A truck's steered wheel needs a zero mark. A steel vane turns with the wheel, and an inductive switch on the fixed steel drive plate must see it pass. Design the switch's holder.

Measure from the steering axis and from the plate's top. The vane's tip runs at radius 102 mm, from 3 to 11 mm above the plate. The switch is threaded M12 x 1 over 42 mm and senses to 4 mm; I want its face about 2.5 mm from the vane, adjustable. Its lock nut is 17 mm across flats and 4 mm thick. Two stop screws on the plate reach out to radius 109 mm; they stand 130° to either side of the zero mark.

The switch weighs 35 g; vibration from floor joints is the only load. 200 a year.

The gap must be set and then stay, so the switch screws straight into the holder and one nut locks it. That takes a tapped plate standing on edge: 8 mm S235, laser cut, tapped M12 x 1 and welded to the drive plate. Eight turns of thread hold a 35 g switch easily.

The hole's centre sits 10 mm above the plate. The nut measures 19.6 mm over its corners, so it just turns freely there, and the switch still faces the vane's upper part. It clears the plate by only 0.2 mm, so the lug is welded along its two 8 mm ends alone: a bead along its outer foot would jam the nut.

The lug is 30 mm wide and 22 mm high, with 6 mm of metal above the thread and 9 mm on each side. Its two top corners are rounded to R6. With its inner face at radius 116 mm it stays outside the stop screws' heads, and the switch reaches in from there to the vane, 130° away from either screw.

CAD program (CadQuery, mm):

```python
"""Switch lug. x = 0 is its inner face, 116 mm from the steering axis, and x points outward; z = 0 is the plate's top."""

import cadquery as cq

lug = (
    cq.Workplane("XY")
    .box(8, 30, 22, centered=(False, True, False))
    .edges("|X and >Z")
    .fillet(6)
    .faces(">X")
    .workplane(origin=(0, 0, 10))
    .hole(12)
)

result = lug
```
